- Job: one of two identical rings that hold twelve copper fingers round a plug-in breaker contact and stop them from closing further inward.
- Fingers: six radial pairs at 60°, each pair 5.6 mm wide with 0.3 mm edge rounding. They rest on the ring 24 mm from the axis and reach out to 33 mm. They must slide outward freely and stay upright.
- The front ring sits in finger notches 2.7 mm wide, which reach from 21 to 24 mm from the axis.
- A 35 mm pin, or an arm with a 33 mm collar, passes through the middle with at least 3 mm of clearance all round.
- Three posts, 6 mm in diameter with 2.5 mm spigots, stand 26.5 mm from the axis, at 14.5°, 134.5° and 254.5° from the middle of one pair.
- Load: 83 N inward from each pair.
- The ring encircles 630 A at 50 Hz. Cooling air should pass along the contact.
- 60,000 a year.

Because the ring encircles alternating current, it must be non-magnetic: stainless 304. It is flat, so one compound die can pierce and blank it from 1.5 mm strip, and the slots and post holes stay in line from ring to ring.

The bore is 42 mm, which clears the pin by 3.5 mm. Six slots, 6.0 mm wide, give each pair 0.4 mm of play. Their floors lie at 24 mm, which leaves a band 3 mm wide. Under six loads of 83 N the band sees about 90 MPa with bending, well below the yield of soft 304. The slot corners are only 0.2 mm, so that the fingers' 0.3 mm edges still seat when a pair leans on a wall.

At 69 mm outside, the slot walls guide the fingers almost to their backs. Six cut-outs between the slots let air through. The post holes are 2.7 mm, with webs of at least 2.3 mm beside them, enough for piercing.

The part in FreeCAD (millimetres):

```python
"""Support ring."""

import math

import FreeCAD as App
import Part
from FreeCAD import Vector

PAIRS = 6
PAIR_ANGLE = 360 / PAIRS
EDGE_R = 0.3  # tumbled edges
RING_D, RING_BORE, RING_T = 69, 42, 1.5
BAND_R = 24  # floor of slots and cut-outs; the fingers rest on it
SLOT_PLAY, SLOT_CORNER = 0.4, 0.2
CUTOUT_W, CUTOUT_CORNER, TAB_CORNER = 6.6, 1, 1.5
FINGER_T = 2.8
POST_CIRCLE_R = 26.5
POST_ANGLE = 14.5
POSTS = 3
POST_HOLE = 2.7


def post_places():
    angles = [math.radians(POST_ANGLE + i * 360 / POSTS) for i in range(POSTS)]
    return [Vector(POST_CIRCLE_R * math.cos(a), POST_CIRCLE_R * math.sin(a), 0) for a in angles]


def notches(width, corner, start):
    """Rounded blocks that cut the ring from BAND_R outwards."""
    block = Part.makeBox(RING_D / 2, width, RING_T, Vector(BAND_R, -width / 2, 0))
    upright = [e for e in block.Edges if abs(e.CenterOfMass.z - RING_T / 2) < 0.01]
    block = block.makeFillet(corner, upright)
    return [block.rotated(Vector(0, 0, 0), Vector(0, 0, 1), start + i * PAIR_ANGLE) for i in range(PAIRS)]


slots = notches(2 * FINGER_T + SLOT_PLAY, SLOT_CORNER, 0)
cutouts = notches(CUTOUT_W, CUTOUT_CORNER, PAIR_ANGLE / 2)
ring = Part.makeCylinder(RING_D / 2, RING_T).cut(slots + cutouts)

# upright edges at the tips of the tabs
tips = [e for e in ring.Edges if math.hypot(e.CenterOfMass.x, e.CenterOfMass.y) > RING_D / 2 - 0.01]
ring = ring.makeFillet(TAB_CORNER, tips)

holes = [Part.makeCylinder(POST_HOLE / 2, RING_T, place) for place in post_places()]
ring = ring.cut([Part.makeCylinder(RING_BORE / 2, RING_T)] + holes)

# all edges of the top and bottom faces
rims = [e for e in ring.Edges if abs(e.CenterOfMass.z - RING_T / 2) > RING_T / 4]
ring = ring.makeFillet(EDGE_R, rims)

result = ring
Part.show(result)
```
